When a joint loses power, a pin drops beside its motor shaft and has to catch something. Please design that something. It sits loose on the shaft's 27.96 mm head, squeezed between two washers of 28.1 mm bore and 36 mm outside that turn with the shaft, and it slips between them at 1.3 N m.

Measure from the shaft axis. The pin is 3.9 mm thick, runs parallel to the shaft 20.5 mm out, and needs 2 ms of free space to get in at 4,000 rpm. The motor may turn 100° at most before it is caught. Two fixed 4 mm posts stand beside the pin, centred 21.5 mm out along the pin's radius and 5.3 mm to either side. The fixed parts around the pin leave a gap 2.2 mm high. It runs dry. We need 400 a year.

The catching edges take hammering from a hardened pin, so this is a flat star of spring steel, laser cut 1.5 mm thick. That leaves 0.7 mm of the 2.2 mm gap free.

The number of prongs follows from the 2 ms. At 20.5 mm radius and 4,000 rpm the star moves at 8.6 m/s. With four prongs 4 mm wide, 32.2 − 4 − 3.9 = 24.3 mm stays open, or 2.8 ms. Five would leave barely 2.1 ms, and a pin only 5% slow would never get in at full speed. Six would leave 1.6 ms, which shuts out every 2 ms pin.

At full speed the star misses the 100° limit by 38°. A pin that drops with just under 2 ms left before a prong has to wait for the next gap, and the motor turns 48° + 90° = 138° before it is caught. Five prongs would still let it turn 48° + 72° = 120°. No star cures that with this pin: 2 ms of free space take 48° and the pin's own thickness 11°, so even prongs of no width would let the motor turn 48° + 59° = 107°.

The lead engineer has to choose before the star is made. Either the 138° is accepted, which is 1.4° at the joint behind its 100 to 1 gear, or the pin is made to get in within 1.4 ms, which takes about twice the spring force and a solenoid to match. Only with that pin may the star have six prongs, which then hold the turn to 34° + 60° = 94°.

The body is 36.2 mm across, so it covers the washers and stays 0.45 mm inside the pin. The prongs end at 19.8 mm radius, 0.3 mm short of the posts. Slipping loads a prong with 1.3 N m / 19.8 mm = 66 N, which bends its root to only 28 MPa. The root corners have 0.4 mm radii. The 28.1 mm bore runs free on the shaft, so only the washers drive it.

The part in build123d (millimetres):

```python
"""Large brake star. It runs free on the shaft's head, and only the clutch turns it."""

import math
from collections import namedtuple
from dataclasses import dataclass
from build123d import *

BOSS_SEAT, HUB_SPIGOT = 2.5, 1.7  # flexspline and output flange enter the output bearing's inner ring so far
WEB_GAP = 0.5  # from the output flange's web back to that inner ring, and as much again to the outer ring
RATIO, EFFICIENCY = 100, 0.8  # of the strain wave gears
CAP_TAB = 3
TWELVE = [90 * k + a for k in range(4) for a in (-7.5, 7.5, 45)]
WALL_T = 5
SEAL_W = 3
SHIELD_T = 3
STAR_T = 1.5
PRONGS = 4  # they leave the pin 2.8 ms at top speed; six would leave 1.6, and it needs 2
SHAFT_Z, MAGNET_T, MAGNET_GAP, READER_T, DRIVE_T = -4.5, 1.2, 1.3, 1, 1.6
READER_Z = SHAFT_Z - MAGNET_T - MAGNET_GAP - READER_T
SOLENOID_H = 11
SOLENOID_AXIS = 6.3
SOLENOID_Z, SOLENOID_ROOM = -17.6, (0.6, 0.8)  # its front; room over it and beside it in covers and brackets
PLUNGER_D = 4
PRONG_SHORT = 0.7
LEDGE_GAP = 1.75
Ball = namedtuple("Ball", "number bore outside")
BALLS = {ball[0]: Ball(*ball) for ball in ((6701, 12, 18), (6702, 15, 21), (6703, 17, 23), (6704, 20, 27), (6705, 25, 32), (6706, 30, 37))}


@dataclass(eq=False)
class Size:
    """One size of servo module, with its bracket."""

    name: str
    d: float
    length: float
    bore: float
    socket: float  # from a bracket's centre to its floor
    collar: float  # length of the flared collar that carries a tube
    ribs: tuple  # count, pitch, width and depth of the cooling grooves
    band_z: float
    band: float  # the circular spline's rim, which shows between the housings
    seam: float  # between gear housing and bearing housing
    spline_w: float
    cup_d: float
    cup_l: float  # of the standard cup set, from the circular spline's rear to the flexspline's front
    wall: float  # between the winding and the gear
    floor: float  # under a floor screw's head
    mount: tuple  # thread and radius at both ends
    dowel: tuple  # diameter, length
    web: float  # of the output flange
    cord: float  # of the dust ring
    roller: tuple  # crossed roller bearing with bolted rings: recess, pitch circle, width, static tilting N m
    balls: tuple  # at the motor shaft's front and rear, and inside it for the cable tube
    motor: tuple  # outside, length, end winding, stator bore, rotor bore
    shaft_bore: float
    tie: tuple  # thread, radius, count, length, depth in the motor housing
    flex: tuple  # thread, radius, length, boss and tube head thickness
    hub: tuple  # the output flange's twelve screws: thread, radius, length, depth in the bearing
    cover: tuple  # thread, radius, depth in the motor housing, angles, thickness of the mounting ring
    clutch: tuple  # bore, outside, and the wave spring's strip, free height and newtons
    brake_r: float  # of the pin and its solenoid
    encoder: tuple  # reading chip, the ring's outside, its master and nonius tracks
    bridge: tuple  # radius of the motor's terminals, from there to each row of transistors, width of the ledge and of its slot
    standoff: float  # between the boards
    guide_l: float
    guide_rib: float
    post_r: float
    lead_r: float
    plug_r: float
    board_d: float
    bus: tuple  # pins a row in the sockets in and out, bore of the bushes that grip what goes out
    rating: tuple  # the gear's mean and peak N m, degrees a second, the motor's rated N m and A
    grams: tuple  # stator, rotor, circular spline, flexspline, wave generator, crossed roller bearing, friction shim

    def __post_init__(self):
        self.r = self.d / 2
        self.pilot_r = self.r - 2  # spigot at both ends
        self.lip_r = self.r - 1.5  # the housings centre on this
        self.room_r = self.motor[0] / 2 + 0.5  # rear bore of the motor housing
        self.opening_r = self.mount[1] - self.mount[0] / 2 - 1.5
        self.web_z = self.length - self.web
        self.face_z = self.web_z - WEB_GAP  # the front of the output bearing
        self.roller_z = self.face_z - self.roller[2]
        self.shim_z = self.roller_z + BOSS_SEAT
        self.spline_z = self.shim_z - self.cup_l
        self.rim_z = self.band_z + self.band + 2  # the front of the circular spline's rim
        self.seal_z = self.spline_z + self.spline_w - SEAL_W
        self.ball_z = self.spline_z - WALL_T
        self.wall_z = self.spline_z - self.wall
        self.stator_z = self.wall_z - 0.5 - self.motor[1]
        self.iron = (self.stator_z + self.motor[2], self.stator_z + self.motor[1] - self.motor[2])
        self.shield_z = self.stator_z - 0.5 - SHIELD_T
        self.drive_z = self.shield_z + READER_Z - self.standoff - DRIVE_T
        self.lug_z = self.drive_z + DRIVE_T
        self.ledge_z = self.lug_z + LEDGE_GAP
        self.front_ball, self.rear_ball, self.tube_ball = (BALLS[number] for number in self.balls)
        self.seat_r = self.front_ball.bore / 2 - 0.5  # of the wave generator
        self.barrel_r, self.clutch_r = self.clutch[0] / 2, self.clutch[1] / 2
        self.tube_r = self.bore / 2 + 1
        self.header_r = self.board_d / 2 - 2.8
        self.boss_r, self.race_r = self.roller[0] / 2, self.roller[1] / 2
        self.tie_z = self.spline_z - self.tie[4] + self.tie[3]  # under the tie screws' heads, which are sunk in the output bearing
        self.boss_z = self.shim_z - self.flex[3]
        self.flex_z = self.face_z - HUB_SPIGOT - 0.3 - self.flex[0]  # under the flexspline screws' heads
        self.hub_z = self.face_z - self.hub[3] + self.hub[2]  # under the heads of the flange's screws
        self.motor_thread, self.tube_thread = self.tube_ball.outside + 1, self.bore + 1.5  # of the encoders' rings
        self.solenoid_z = self.shield_z + SOLENOID_Z
        self.notch_r = self.brake_r - SOLENOID_AXIS + SOLENOID_H + SOLENOID_ROOM[0]
        self.tab_r = max(self.mount[1], self.notch_r + CAP_TAB / 2 + 0.6)  # the cap's tab stays outside the solenoid
        self.way_d = self.bore + 5  # the cable way in a bracket's floor
        self.rated = min(self.rating[0], round(self.rating[3] * RATIO * EFFICIENCY))  # what motor and gear give without end
        self.cap_screw_z = 6 - self.r
        self.cap_seat_y = 10 - self.r


LARGE = Size("Large", d=88, length=112.5, bore=13, socket=54.5, collar=26, ribs=(16, 2.5, 1.3, 0.8), band_z=68, band=5, seam=90.5, spline_w=10, cup_d=63.5, cup_l=34, wall=4,
             floor=5, mount=(5, 36.5), dowel=(4, 8), web=8, cord=1.5, roller=(40, 62, 12, 460), balls=(6705, 6706, 6703), motor=(75, 35, 5.5, 50, 28), shaft_bore=17,
             tie=(4, 38.5, 12, 45, 6.5), flex=(5, 14.5, 16, 5, 6.5), hub=(5, 23.5, 12, 8.7), cover=(3, 40.25, 6, TWELVE, 12.5),
             clutch=(28, 36, 0.5, 1.7, 205), brake_r=20.5, encoder=("iC-MU150", 34, 30.56, 23.36), bridge=(17.5, 4.2, 28, 16), standoff=7, guide_l=22, guide_rib=6,
             post_r=28.5, lead_r=29.5, plug_r=16.5, board_d=63, bus=(4, 4, 3.4), rating=(108, 157, 240, 1.35, 11), grams=(345, 235, 235, 80, 115, 370, 0.7))
s = LARGE

root, tip = s.brake_r - PLUNGER_D / 2 - 0.4, s.brake_r - PRONG_SHORT
with BuildPart() as star:
    with BuildSketch() as outline:
        Circle(root)
        with PolarLocations(tip, PRONGS, 180 / PRONGS):
            Rectangle(tip / 2, round(tip / 5))
        fillet(outline.vertices().filter_by(lambda v: math.hypot(v.X, v.Y) < tip), 0.4)
        Circle(tip, mode=Mode.INTERSECT)
        Circle(s.barrel_r + 0.05, mode=Mode.SUBTRACT)
    extrude(amount=STAR_T)

result = star.part
```
